The floor of a 520 x 585 mm benchtop machine carries its electronics and stands on four M8 feet, sharing 61 kg; 300 are needed a year. With x from the middle and y back from the front face, it meets the feet at x ±215, y 62 and 545; side plates (M4) at x ±254, y 50, 220, 380, 555; and front and rear flanges (M3) at x 0, ±150, y 27 and 573. It holds a supply (M4 from below: x −197, −147, y 275, 425), five drivers (M3, 56 mm before and behind (195, 450), (195, 315), (195, 180), (80, 315), (80, 180)), a filter (M3: x −193, −137, y 505), a valve (M3: x −92.5, −57.5, y 511), a board on posts (x −175, −25, y 105, 195) and M4 earth points at (−225, 500), (−215, 185), (100, 515), while a 60 mm fan behind draws air in through it.

The feet stand 39 mm inside the side plates' screws, so the floor bends. Each foot carries 61 × 9.81 / 4 = 150 N, which makes 5.9 N m. Over a 100 mm strip, less the 9 mm hole, 3 mm sheet sees about 43 MPa. In 1.5 mm it would be about 170 MPa, more than DC01 is sure to bear.

At 3 mm a flat plate is enough, so the laser does all the forming and no bend is needed. The thickness also takes six turns of M3 thread, so drivers, filter and valve screw straight in without nuts. Board posts and earth studs are pressed into plain holes.

Zinc plating keeps the surface conductive for the earth points; paint would have to be masked at each one.

Twenty-seven slots of 40 x 4 mm lie between the supply and the drivers. They open about 4,200 mm², more than a 60 mm fan's own 2,800 mm².

The part in FreeCAD (millimetres):

```python
"""Floor pan."""

import FreeCAD as App
import Part
from FreeCAD import Vector

CLEARANCE = {2: 2.4, 3: 3.4, 4: 4.5, 5: 5.5, 6: 6.6, 8: 9}
CLINCH_D = 4.2
CLINCH_STUD_D = 4


def both(v, about=0):
    return about - v, about + v


def grid(us, vs):
    return [(u, v) for u in us for v in vs]


def row(pitch, count, about=0):
    return [about + pitch * (k - (count - 1) / 2) for k in range(count)]


BASE_W, BASE_D = 520, 585
PAN_T = 3
SIDE_T = 12
STEP_Y = 15
OUTER = BASE_W / 2
BAR_YS = (85, 350, 515)
FEET = grid(both(215), (62, 545))
PAN_SIDE_SCREWS = grid(both(OUTER - SIDE_T / 2), (50, 220, 380, 555))
PAN_FRONT_SCREWS = grid(row(150, 3), [STEP_Y + 12])
PAN_REAR_SCREWS = grid(row(150, 3), [BASE_D - 12])
PAN_VENTS, VENT_L, VENT_W = grid(row(10, 9, -50), (260, 310, 360)), 40, 4
SUPPLY_AT = (-172, 350)
SUPPLY_SCREW = (75, 25)
SUPPLY_SCREWS = grid(both(SUPPLY_SCREW[1], SUPPLY_AT[0]), both(SUPPLY_SCREW[0], SUPPLY_AT[1]))
DRIVER_AT = [(195, 450), (195, 315), (195, 180), (80, 315), (80, 180)]
DRIVER_SCREW = 56
DRIVER_SCREWS = [(x, y + s) for x, y in DRIVER_AT for s in both(DRIVER_SCREW)]
MOTION_AT, MOTION_SIZE = (-100, 150), (160, 100)
MOTION_HOLES = grid(both(MOTION_SIZE[0] / 2 - 5), both(MOTION_SIZE[1] / 2 - 5))
MOTION_POSTS = [(MOTION_AT[0] + x, MOTION_AT[1] + y) for x, y in MOTION_HOLES]
FILTER_AT, FILTER_SCREW = (-165, 505), 28
FILTER_SCREWS = grid(both(FILTER_SCREW, FILTER_AT[0]), [FILTER_AT[1]])
VALVE_AT = (-75, 520)
VALVE_SCREW = (17.5, -9)
VALVE_SCREWS = grid(both(VALVE_SCREW[0], VALVE_AT[0]), [VALVE_AT[1] + VALVE_SCREW[1]])
EARTH_X = -225
REAR_EARTH_X = 100
PAN_EARTHS = [(EARTH_X, 500), (-215, 185), (REAR_EARTH_X, BAR_YS[2])]


def rectangle(u0, u1, v0, v1, height, radius):
    """A plate on z = 0 with rounded corners."""
    box = Part.makeBox(u1 - u0, v1 - v0, height, Vector(u0, v0, 0))
    corners = [e for e in box.Edges if abs(e.BoundBox.ZLength - height) < 1e-3]
    return box.makeFillet(radius, corners)


def slots(spots, length, width):
    """Cutters for slots along y, through the pan."""
    r = width / 2
    s = length / 2 - r
    z = -1
    outline = Part.Wire([
        Part.LineSegment(Vector(r, -s, z), Vector(r, s, z)).toShape(),
        Part.Arc(Vector(r, s, z), Vector(0, s + r, z), Vector(-r, s, z)).toShape(),
        Part.LineSegment(Vector(-r, s, z), Vector(-r, -s, z)).toShape(),
        Part.Arc(Vector(-r, -s, z), Vector(0, -s - r, z), Vector(r, -s, z)).toShape(),
    ])
    tool = Part.Face(outline).extrude(Vector(0, 0, PAN_T + 2))
    return [tool.translated(Vector(x, y, 0)) for x, y in spots]


def drill(spots, d):
    """Cutters for round holes through the pan."""
    return [Part.makeCylinder(d / 2, PAN_T + 2, Vector(x, y, -1)) for x, y in spots]


def clear(spots, m):
    return drill(spots, CLEARANCE[m])


def tap_through(spots, m):
    return drill(spots, m)


pan = rectangle(-OUTER + 1, OUTER - 1, STEP_Y + 3, BASE_D - 3, PAN_T, 3)
holes = clear(FEET, 8)
holes += clear(PAN_SIDE_SCREWS + SUPPLY_SCREWS, 4)
holes += clear(PAN_FRONT_SCREWS + PAN_REAR_SCREWS, 3)
holes += tap_through(DRIVER_SCREWS + FILTER_SCREWS + VALVE_SCREWS, 3)
holes += drill(MOTION_POSTS, CLINCH_D)
holes += drill(PAN_EARTHS, CLINCH_STUD_D)
holes += slots(PAN_VENTS, VENT_L, VENT_W)
pan = pan.cut(holes)

result = pan
Part.show(result)
```
